A robot's torso leans forward through 90° between two cheeks. A drive carries one side. This part carries the other and lets the cables through. Datum: the outer face of the cheek's web, on the waist axis.
- Cheek: a Ø43.6 hole through an 8 mm web, and four M4 threads on a 54 mm circle. The pocket round them is Ø72 and 10 mm deep.
- Bearing in the torso: 40 × 52 × 7 mm, from 22.7 to 29.7 mm inboard. The drive fixes the torso endways, so this bearing must be free to slide.
- The bearing's axis may lie up to 0.3 mm off the hole's.
- Cables: a nylon bush of Ø28, with a Ø34 flange, is pressed in from outside.
- Load: 1,000 N across the axis, with one loaded arm stretched sideways.
- 100 a year.

The bearing's inner ring slides on this part, and soft metal would wear there. I turn it from C45 and blacken it.

A Ø66 flange, 5 mm thick, bears on the cheek's web. Behind it the body is Ø43, which leaves 0.3 mm all round in the cheek's hole. The four screw holes are Ø5.1 for M4, so the part floats until the bearing has centred it and is then screwed tight.

The journal is Ø39.98 and 9 mm long for a 7 mm bearing, which leaves 1 mm free at each side. The ring can shift, so the two sides of the waist don't fight each other.

The Ø28 bore takes the bush and has wide chamfers at both ends. The load acts 26 mm from the flange. On the Ø43/28 section that gives 26,200 / 6,400 = 4 MPa, so the bore is set by the cables and not by strength.

The part in build123d (millimetres):

```python
"""Waist stub. It floats in the cheek until the bearing has centred it, and is then screwed tight."""

import math
from build123d import *

def circle_of(diameter, count, start=0):
    """Spots on a bolt circle."""
    turns = [math.radians(start + k * 360 / count) for k in range(count)]
    return [(diameter / 2 * math.cos(t), diameter / 2 * math.sin(t)) for t in turns]


CLEAR = {2.5: 2.9, 3: 3.4, 4: 4.5, 5: 5.5, 6: 6.6, 8: 9, 10: 11}
BEARINGS = {"6702": (15, 21, 4), "6704": (20, 27, 4), "6804": (20, 32, 7), "6805": (25, 37, 7), "6808": (40, 52, 7)}
LEAD_IN = 0.4  # chamfer on pilots and seats
FLOAT = 0.6  # play of a part that finds its own place before it is screwed tight
SEAT_PLAY = 0.02  # play of a ball bearing's bonded or floating seats, H7 and g6
PLATE_X = (62, 74)
HOUSING_SPIGOT = (134, 2)
CHEEK_X = (86, 104)
CHEEK_WEB = 8
STUB_FLANGE_D, STUB_CIRCLE, STUB_SEAT, STUB_BORE = 66, 54, 43, 28
CUT = Mode.SUBTRACT


def outline(*corners):
    """A sketch from corners (u, v) or (u, v, radius)."""
    points = [Vector(*c[:2]) for c in corners]
    ends = []
    for k, corner in enumerate(corners):
        here, radius = points[k], corner[2] if len(corner) > 2 else 0
        back, on = (points[k - 1] - here).normalized(), (points[(k + 1) % len(points)] - here).normalized()
        half = math.radians(back.get_angle(on)) / 2
        run = radius / math.tan(half)
        ends.append((here + back * run, radius and here + (back + on).normalized() * (radius / math.sin(half) - radius), here + on * run))
    with BuildSketch() as sketch:
        with BuildLine():
            for k, (start, middle, end) in enumerate(ends):
                if (start - ends[k - 1][2]).length > 1e-6:
                    Line(ends[k - 1][2], start)
                if (end - start).length > 1e-6:
                    ThreePointArc(start, middle, end)
        make_face()
    face = sketch.face()
    return face if face.normal_at().Z > 0 else -face


def drum(diameter, a, b, spots=((0, 0),), on=Plane.XY, mode=Mode.ADD):
    """Cylinders from a to b along the plane's normal."""
    with Locations(*[on.location * Pos(u, v, (a + b) / 2) for u, v in spots]):
        Cylinder(diameter / 2, abs(b - a), mode=mode)


def bore(diameter, a, b, spots=((0, 0),), on=Plane.XY):
    drum(diameter, a, b, spots, on, CUT)


def turned(*profile, on=Plane.XY, mode=Mode.ADD):
    """Revolves corners (diameter, z), (diameter, z, chamfer) or (diameter, z, -radius) about the plane's normal."""
    points, corners = [Vector(c[0] / 2, c[1]) for c in profile], []
    for k, corner in enumerate(profile):
        here, size = points[k], corner[2] if len(corner) > 2 else 0
        if size > 0:
            corners += [tuple(here + (points[n % len(points)] - here).normalized() * size)[:2] for n in (k - 1, k + 1)]
        else:
            corners.append((here.X, here.Y, -size))
    revolve(on.location * (Plane.XZ * outline(*corners)), Axis(on.origin, on.z_dir), mode=mode)


def waist_bearing_x():
    """The support bearing's inner face, measured from the middle of the torso."""
    return PLATE_X[0] + HOUSING_SPIGOT[1] + 0.3


d, _, width = BEARINGS["6808"]
length = CHEEK_X[0] + CHEEK_WEB - waist_bearing_x() + 1
with BuildPart() as stub:
    turned((STUB_BORE, 5, 1.5), (STUB_FLANGE_D, 5, 0.5), (STUB_FLANGE_D, 0), (STUB_SEAT, 0), (STUB_SEAT, width + 2 - length, LEAD_IN),
           (d - SEAT_PLAY, width + 2 - length), (d - SEAT_PLAY, -length, 0.8), (STUB_BORE, -length, 1.5))
    bore(CLEAR[4] + FLOAT, 0, 5, circle_of(STUB_CIRCLE, 4, 45))

result = stub.part
```
